Four leaning struts carry the upper body of an outdoor robot. Design the piece that joins a strut to its pad on the frame.

Datum: centre of the pad's top face. The strut leans toward -x, 33° from upright.
- Pad: 32 mm across, M8 thread at the datum, 5 mm dowel at x = -10.5.
- A 26 mm sleeve and a 42 mm cap sit over the M8 screw and must stay clear of the rising part.
- Strut: aluminium bar, 54 × 30 mm. The lower end of its upper face is at x = -22, 75 mm high. Two M6 screws come through from that face, 24 and 44 mm up the strut. The new piece seats on a plane 18 mm below the face, in a pocket that can be cut to suit.
- Load: 10 N m in the plane of the lean, with 200 N along the strut.
- Rain, and in plain view. 600 a year.

It is seen and rained on, so I choose bare stainless 304. A strip of 6 mm sheet, 38 mm wide, does the whole job with two bends: flat on the pad, upright past the cap, then leaning 33° along the strut. The upright part stands 38 mm from the screw, which leaves 14 mm to the cap. The toe is rounded to stay hidden under the cap.

The strip laps the strut by 54 mm. The M6 screws come from the far side, so the foot itself is tapped; 6 mm gives a full diameter of thread. A 9 mm hole takes the M8 screw, and a 5.2 mm hole over the dowel sets the direction.

An 18 mm slot through the upper bend leaves two legs, each 10 × 6 mm. They are the weakest section. The pull along the strut's middle line passes 20 mm from their lower end, which adds 200 × 20 = 4,000 N mm to the 10,000: 14,000 / 120 = 117 MPa from bending and 2 from the pull itself, against about 205 at yield.

The model, in CadQuery:

```python
"""Strut foot."""

import math
import cadquery as cq

CLEAR = {3: 3.4, 4: 4.5, 5: 5.5, 6: 6.6, 8: 9}  # ISO 273 clearance holes
PAD_TOP = 320
DOWEL_D = 5
DOWEL_AT = 10.5
STRUT_T = 30
STRUT_LEAN = 33
STRUT_TIP = (-22, 395)
STRUT_RECESS = 12
STRUT_SCREWS = (24, 44)
FOOT_W, FOOT_T, FOOT_BEND, FOOT_LEG, FOOT_SLOT, FOOT_SLOT_FROM, FOOT_SLOT_TO, FOOT_LAP = 38, 6, 12, -38, 18, 35, 3, 54


def polar(r, angle):
    return r * math.cos(math.radians(angle)), r * math.sin(math.radians(angle))


STRUT_ON_FOOT = cq.Plane(
    origin=(STRUT_TIP[0], 0, STRUT_TIP[1] - PAD_TOP),
    xDir=(0, 1, 0),
    normal=(polar(1, STRUT_LEAN)[0], 0, polar(1, STRUT_LEAN)[1]),
)


def on_strut(y, z):
    """A point of the strut's middle plane, as (x, z) of the foot."""
    point = STRUT_ON_FOOT.toWorldCoords((0, y, z))
    return point.x, point.z


def corner(point):
    """The bend edge across the foot at (x, z)."""
    return cq.selectors.NearestToPointSelector((point[0], 0, point[1]))


seat = STRUT_RECESS - STRUT_T
top = on_strut(FOOT_LAP, seat - FOOT_T / 2)
knee = top[1] - (FOOT_LEG - top[0]) / math.tan(math.radians(STRUT_LEAN))
mitre = FOOT_T / 2 * math.tan(math.radians(STRUT_LEAN / 2))
back, front = FOOT_LEG - FOOT_T / 2, FOOT_LEG + FOOT_T / 2

heel_out, heel_in = (back, 0), (front, FOOT_T)
knee_in, knee_out = (back, knee - mitre), (front, knee + mitre)

# the bent strip
foot = (
    cq.Workplane("XZ")
    .polyline([
        (0, 0), heel_out, knee_in,
        on_strut(FOOT_LAP, seat - FOOT_T), on_strut(FOOT_LAP, seat),
        knee_out, heel_in, (0, FOOT_T),
    ])
    .close()
    .extrude(FOOT_W / 2, both=True)
)
foot = foot.edges(corner(heel_in) + corner(knee_in)).fillet(FOOT_BEND)
foot = foot.edges(corner(heel_out) + corner(knee_out)).fillet(FOOT_BEND + FOOT_T)
foot = foot.faces(">Z").edges("not |Y").fillet(6)

# round toe under the cap
toe = (
    cq.Workplane("XY")
    .moveTo(0, -FOOT_W / 2)
    .threePointArc((FOOT_W / 2, 0), (0, FOOT_W / 2))
    .close()
    .extrude(FOOT_T)
)
foot = foot.union(toe)

# a slot through the upper bend leaves two legs
slot_start = (
    cq.Workplane("YZ", origin=(FOOT_LEG, 0, FOOT_SLOT_FROM))
    .circle(FOOT_SLOT / 2)
    .extrude(FOOT_T, both=True)
)
ends = [on_strut(FOOT_SLOT_TO, z) for z in (seat + 1, -STRUT_T)]
slot = (
    cq.Workplane("XZ")
    .polyline([
        (FOOT_LEG + FOOT_T, FOOT_SLOT_FROM), (FOOT_LEG + FOOT_T, knee),
        *ends, (ends[1][0], FOOT_SLOT_FROM),
    ])
    .close()
    .extrude(FOOT_SLOT / 2, both=True)
)
slot_end = (
    cq.Workplane(STRUT_ON_FOOT)
    .workplane(offset=seat)
    .center(0, FOOT_SLOT_TO)
    .circle(FOOT_SLOT / 2)
    .extrude(FOOT_T + 0.1, both=True)
)
foot = foot.cut(slot_start).cut(slot).cut(slot_end)

# screw and dowel holes
pad_screw = cq.Workplane("XY").circle(CLEAR[8] / 2).extrude(2 * FOOT_T, both=True)
dowel = (
    cq.Workplane("XY")
    .center(-DOWEL_AT, 0)
    .circle(DOWEL_D / 2 + 0.1)
    .extrude(2 * FOOT_T, both=True)
)
strut_screws = (
    cq.Workplane(STRUT_ON_FOOT)
    .workplane(offset=seat)
    .pushPoints([(0, y) for y in STRUT_SCREWS])
    .circle(6 / 2)
    .extrude(2 * FOOT_T, both=True)
)
foot = foot.cut(pad_screw).cut(dowel).cut(strut_screws)

result = foot
```
